Each of the drone's two tail pods ends in an open hole that needs closing. The pod's end face is flat and round, 42 mm across, with a 30 mm hole in its middle. The end wall is 2 mm thick, and the pod is hollow behind it. Continue the pod's outline so that air leaves it smoothly at 100 km/h. Nothing mounts on the cap, and it stays on for the aircraft's life. It should take a knock when the tail is set down or pushed into a van, and keep rain out. Keep it light, since mass this far back upsets the balance. Volume: 80 a year.

There is no working load, so mass, a smooth outline and knocks decide. A half ball 42 mm across meets the pod's edge flush and has no corner to catch. I make it a shell with a 2 mm wall in sintered PA12, which is tough and needs no tool.

A 2 mm thick ring stiffens the open side and gives a flat face to bond to the pod. From it a spigot reaches 6 mm in, through the hole. It is 29.8 mm across, which leaves 0.1 mm for glue all round, and its tapered tip helps it to start. Behind the 2 mm wall it meets nothing, so the face seats first.

The spigot is open, with a 25 mm bore, so loose powder can be emptied from the shell before bonding.

The part in CadQuery (millimetres):

```python
"""Tail cap."""

import cadquery as cq

PRINT_WALL = 2
BOND = 0.1
TAIL_END_D = 42


def turned(profile):
    """A body of revolution from (radius, height) corners."""
    return cq.Workplane("XZ").polyline(profile).close().revolve(360, (0, 0, 0), (0, 1, 0))


part = (
    cq.Workplane("XY")
    .sphere(TAIL_END_D / 2, angle1=0, angle2=90)
    .cut(cq.Workplane("XY").sphere(TAIL_END_D / 2 - PRINT_WALL))
    .union(turned([(12.5, -6), (14.4, -6), (15 - BOND, -5.5), (15 - BOND, 0), (20, 0), (20, 2), (12.5, 2)]))
)

result = part
```
